- A toothed wheel that, with a smaller pinch wheel, grips cover film 9.3 mm wide and pulls it off carrier tape.
- Datum: the inner end of its one-way clutch, on the axis. The clutch is a steel cup, 10 mm outside, 15 mm long, knurled for plastic bores. It must sit over its full length.
- Pinch wheel: 24 teeth of module 0.8, axis 28.8 mm away, teeth from 2.1 to 12.5 mm. They taper by 0.55° and are thinnest at 12.5 mm. From there to 15 mm it has a 14 mm hub.
- The film runs centred at 7.3 mm and must not wander off the outer end.
- A fixed stripper lip stands 20.5 mm from the axis between 4.4 and 12.4 mm; further out it keeps 23 mm away.
- Loads: 83 N·mm from the clutch (4.3 N × 19.2 mm) and about 11 N from the pinch wheel.
- Up to 18 mm of film per stroke, five strokes a second; paper dust.
- 3,000 a year.

The wheel must grip thin film between teeth and hold a pressed-in clutch. Acetal is tough and moulds teeth, flange and hub in one shot.

- **Teeth:** 48 of module 0.8, twice the pinch wheel's number, so the pitch diameter is 38.4 mm and the axes stand 28.8 mm apart. They are 10.8 mm wide and taper by 0.55° for the mould. Their thick end faces the pinch wheel's thin end, so the two tapers match.
- **Flange:** 42 mm across, 1 mm above the tooth tips. It keeps the film from leaving at the outer end. At 21 mm radius it passes the pinch wheel's 7 mm hub with 0.8 mm to spare.
- **Hub:** 15 mm long, as long as the clutch. Its 9.9 mm bore grips the knurled 10 mm cup.
- **Hollow between rim and hub:** it leaves about 1.6 mm under the teeth, 2.1 mm in the web and 2.1 to 2.35 mm round the clutch. Such even walls shrink evenly and keep the teeth round.

The web has eight 2 mm holes.

CAD program (CadQuery, mm):

```python
"""Peel wheel.

z = 0 is the flange's face at the teeth. The brief's datum, the inner end of the clutch, lies at z = 12.9, and the brief's distances run from there toward -z.
"""

import math

import cadquery as cq


def polar(radius, angle):
    return cq.Vector(radius * math.cos(math.radians(angle)), radius * math.sin(math.radians(angle)), 0)


MODULE = 0.8
PEEL_TEETH = 48
GEAR_WIDTH = 10.8
CLUTCH_LENGTH = 15
CLUTCH_SEAT = 9.9
WHEEL_HUB = (CLUTCH_LENGTH - GEAR_WIDTH) / 2                       # on each side of the teeth


def inset(points, distance):
    """A counterclockwise polygon with its sides moved inwards and its corners kept sharp."""
    normals = [cq.Vector(0, 0, 1).cross(b - a).normalized() for a, b in zip(points, points[1:] + points[:1])]
    return [
        point + (m + n) * (distance / (1 + m.dot(n)))
        for point, m, n in zip(points, normals[-1:] + normals[:-1], normals)
    ]


def drafted(points, height, angle):
    """A moulded feature with flat sides that narrows upwards from z = 0."""
    top = [p + cq.Vector(0, 0, height) for p in inset(points, height * math.tan(math.radians(angle)))]
    loops = [points, top]
    for i in range(len(points)):
        loops.append([points[i - 1], points[i], top[i], top[i - 1]])
    faces = [cq.Face.makeFromWires(cq.Wire.makePolygon(loop, close=True)) for loop in loops]
    return cq.Workplane(obj=cq.Solid.makeSolid(cq.Shell.makeShell(faces)))


def disc(diameter, start, end, angle):
    """A round feature that narrows from one level to another."""
    height = abs(end - start)
    return cq.Workplane(obj=cq.Solid.makeCone(
        diameter / 2,
        diameter / 2 - height * math.tan(math.radians(angle)),
        height,
        pnt=cq.Vector(0, 0, start),
        dir=cq.Vector(0, 0, 1 if end > start else -1),
    ))


def gear(teeth, module=MODULE, flank=((-1.25, 0.31), (0, 0.25), (1, 0.11))):
    """Teeth that crimp the cover film. flank: heights in modules and half widths in pitches."""
    pitch, step = module * teeth / 2, 360 / teeth
    tooth = [(r, -a) for r, a in flank] + list(flank[::-1])
    return [polar(pitch + r * module, (k + a) * step) for k in range(teeth) for r, a in tooth]


wheel = (
    disc(42, 0, -WHEEL_HUB, angle=0.6)
    .union(drafted(gear(PEEL_TEETH), GEAR_WIDTH, angle=0.55))
    .cut(disc(33.2, GEAR_WIDTH, 0, angle=1))
    .union(disc(14.6, 0, GEAR_WIDTH + WHEEL_HUB, angle=1))
    .faces(">Z").workplane(origin=(0, 0, 0))
    .hole(CLUTCH_SEAT)
    .polarArray(11, 0, 360, 8)
    .hole(2)
)

result = wheel
```
